Design the panel that holds a patrol robot's fuses and service controls behind its rear hatch.

- Datum: a point on the electronics floor; x forward, y left, z up.
- The floor offers M4 threads at x ±60, y ±171.
- Four fuse units, each with two M4 threads in its face: 180 x 56, 100 x 40 and two of 124 x 36, up to 60 deep plus plugs. The threads lie 12 from the edges, at the lower left and upper right of the face when its long sides run up. Their fuse fields are centred on the face, 19 wide and 49 shorter than the unit, and stand 11 proud. Fuses must be changed from above.
- A key switch and a charging socket, each with an M22 thread.
- An 80 mm square fan, 25 high, stands on the floor at x −75, y 0, and needs air.
- Other units limit the room to y −185 and +192.
- Load: 1 kg of units, and a 100 N push on any control.
- Dry, inside the shell. 60 a year.

The units hang with their faces up and the fan needs the floor beneath them, so the panel is a table. It is one piece of 3.04 mm 5052-H32, laser-cut and folded four times, with the feet folded first. At 60 a year that needs no tool.

The top is 150 x 312 mm and stands 150 high. The deepest unit still leaves 87 mm above the floor for plugs and cables. The feet turn outward to y ±181, inside the room given, so their screws are reached from above.

Four windows, 20 mm wide, let the fuses stand up through the top while the units' bodies stay below. Two 22.3 mm holes take the controls along the rear edge, nearest to the hatch.

The weakest section runs through the key switch. The largest window parts the rear strip from the rest of the top there, and the switch's hole leaves 43 mm of that strip. A 100 N push there gives 7 N m. If the strip bears it all alone, 7,000 / (43 × 3.04² / 6) is about 106 MPa, still below the yield of some 190 MPa.

CAD program (FreeCAD, mm):

```python
"""Service panel."""

import FreeCAD as App
import Part
from FreeCAD import Vector

PLATE = 3.04
SERVICE, SERVICE_FOOT, SERVICE_SCREW, FUSE_W = (150, 312, 150), 25, (60, 171), 20
BEND = 4  # inner radius
CONTROLS = [(-52, y) for y in (50, -75)]
PANEL_UNITS = {  # bought boxes, each on two M4 screws: centre on the panel, length along y and width along x
    "Main breaker": ((0, 57), (180, 56)), "Drive fuses": ((0, -97), (100, 40)),
    "Fuse block 24 V": ((51, 75), (124, 36)), "Fuse block 12 V": ((51, -75), (124, 36))}


def four(x, y):
    return [(x, y), (-x, y), (-x, -y), (x, -y)]


def outline(corners):
    """A face with square corners, each given as a point and its radius."""
    edges = []
    for k, (p, r) in enumerate(corners):
        before = corners[k - 1][0]
        after, next_r = corners[(k + 1) % len(corners)]
        start = p + (before - p).normalize() * r
        end = p + (after - p).normalize() * r
        if r:
            centre = start + end - p
            middle = centre + (p - centre).normalize() * r
            edges.append(Part.Arc(start, middle, end).toShape())
        edges.append(Part.makeLine(end, after + (p - after).normalize() * next_r))
    return Part.Face(Part.Wire(edges))


def holes(points, d, z):
    """Holes through a sheet whose lower face is at z."""
    return [Part.makeCylinder(d / 2, PLATE, Vector(x, y, z)) for x, y in points]


l, w, h = SERVICE
y, foot = w / 2, w / 2 + SERVICE_FOOT
under = h - PLATE
outer = BEND + PLATE

# The bent sheet, drawn in y and z
section = [
    (foot, 0, 0), (foot, PLATE, 0), (y, PLATE, BEND), (y, h, outer),
    (-y, h, outer), (-y, PLATE, BEND), (-foot, PLATE, 0), (-foot, 0, 0),
    (PLATE - y, 0, outer), (PLATE - y, under, BEND), (y - PLATE, under, BEND), (y - PLATE, 0, outer)]
panel = outline([(Vector(-l / 2, a, b), r) for a, b, r in section]).extrude(Vector(l, 0, 0))

cuts = holes(four(*SERVICE_SCREW), 4.5, 0) + holes(CONTROLS, 22.3, under)
for (cx, cy), (length, width) in PANEL_UNITS.values():
    dx, dy = width / 2 - 12, length / 2 - 12
    cuts += holes([(cx - dx, cy - dy), (cx + dx, cy + dy)], 4.5, under)
    window = outline([(Vector(cx + a, cy + b, under), 3) for a, b in four(FUSE_W / 2, (length - 48) / 2)])
    cuts.append(window.extrude(Vector(0, 0, PLATE)))

result = panel.cut(cuts)
Part.show(result)
```
